At the top of its free travel, a pallet stacker's fork carriage must be stopped by two blocks on a 10 mm cross plate of the mast, even if the pump runs on to its relief pressure and pushes each side up with 12.7 kN. The carriage meets each block with a nose 20 mm thick that reaches to 4 mm from the plate's face, while the rest of the carriage passes 18 mm from it; the plate continues 115 mm above the level of contact. The carriage enters the mast from above, so the blocks have to go on after it and come off for service. 600 a year.

Depth is the tight dimension. The block must reach well under the nose and still let the carriage by, so I make it 15 mm deep: 3 mm clear of the passing plate, with 11 mm of overlap on the nose. 12.7 kN on 11 × 20 mm is 58 MPa, harmless for S355.

Since it has to come off, it is screwed and not welded. Two M12 threads run right through the 15 mm, 40 mm apart, and the screws come from the far side of the cross plate, where the carriage is not in the way. Each takes 6.4 kN in shear.

A width of 25 covers the nose with 2.5 mm to spare on each side, and a height of 70 leaves 15 mm of steel beyond each thread's centre. The piece is a length of 25 × 15 flat bar, sawn, drilled, tapped and zinc-plated.

CAD program (CadQuery, mm):

```python
"""Lift stop."""

import cadquery as cq

LIFT_STOP = (15, 25, 70)
LIFT_STOP_SCREWS = (15, 55)

depth, width, height = LIFT_STOP
result = (
    cq.Workplane("XY")
    .box(depth, width, height, centered=(False, True, False))
    .translate((-depth, 0, 0))
    .cut(
        cq.Workplane("YZ")
        .pushPoints([(0, z) for z in LIFT_STOP_SCREWS])
        .circle(12 / 2)
        .extrude(-depth)
    )
)
```
